This piece closes the magnetic circuit across the top of a three-phase, 60 Hz transformer core, after the coils have been lowered over the legs.

- Three legs, 90 mm wide and 120 mm thick, stand at -200, 0 and 200 mm from the middle. The windows between them end at height zero.
- The outer legs end in 45° mitres that rise outward over 90 mm; the middle leg ends in a 90° point, 45 mm high.
- Through the thickness, the legs' sheets lie 5 mm high and 5 mm low by turns.
- Peak flux is 15.0 mWb. Losses and hum should be low.
- Clamps press on the front and rear through boards 90 mm high.
- An earthing strip, 20 mm wide and 0.46 mm thick, enters 30 mm deep from above, at the middle of the length and 50 mm in front of the middle of the stack.
- 1,500 a year.

Alternating flux would drive heavy eddy currents in solid steel, so the yoke is a stack of thin insulated sheets. Flux runs lengthwise through it, which suits grain-oriented steel. At 90 x 120 mm and 95% fill, 15.0 mWb gives 1.46 T.

The 45° ends let flux turn the corner with little travel across the grain. To match the legs, the long edge alternates between 480 and 500 mm and the middle notch between 50 and 40 mm deep. Successive joints are therefore 10 mm apart along the yoke, and flux crosses each gap through the neighbouring sheets. The stack is shown as fifteen 8 mm packets.

Strips are sheared and stacked, with no bolt holes to disturb the flux. Loose sheets can also be laced in above the coils a few at a time. The earthing strip is slipped between two sheets before clamping, in the narrow pocket at the top. Varnish then binds the stack.

The part in CadQuery (millimetres):

```python
"""Top yoke. Here z = 0 is its top edge, 90 mm above the ends of the windows."""

import cadquery as cq

LEG = 90
STACK = 120
LEG_PITCH = 200
CORE_W = 2 * LEG_PITCH + LEG
LAP, PACKETS = 10, 15  # the legs' sheets lie high and low by turns, so that every mitre is lapped
SHIM_W = 20
SHIM_T = 0.46
SHIM_Y = 50
SHIM_IN = 30


def laminations(sheet):
    """sheet(s) is the outline in a packet whose legs lie s high."""
    stack = cq.Workplane("XZ")
    for k in range(PACKETS):  # the laps change every two sheets, drawn as thicker packets
        packet = (
            cq.Workplane("XZ")
            .workplane(offset=k * STACK / PACKETS - STACK / 2)
            .polyline(sheet((-1) ** k * LAP / 2))
            .close()
            .extrude(STACK / PACKETS)
        )
        stack = packet if k == 0 else stack.union(packet)
    return stack


def yoke_sheet(s):
    x, notch = CORE_W / 2 + s, LEG / 2 - s
    return [(-x, 0), (x, 0), (x - LEG, LEG), (notch, LEG), (0, LEG - notch), (-notch, LEG), (LEG - x, LEG)]


yoke = laminations(lambda s: yoke_sheet(-s)).rotate((0, 0, 0), (0, 1, 0), 180)

# the earth strip is clamped between two sheets, drawn as a pocket
pocket = cq.Workplane("XY", origin=(0, SHIM_Y, -SHIM_IN)).box(
    SHIM_W, SHIM_T, SHIM_IN, centered=(True, True, False)
)

result = yoke.cut(pocket)
```
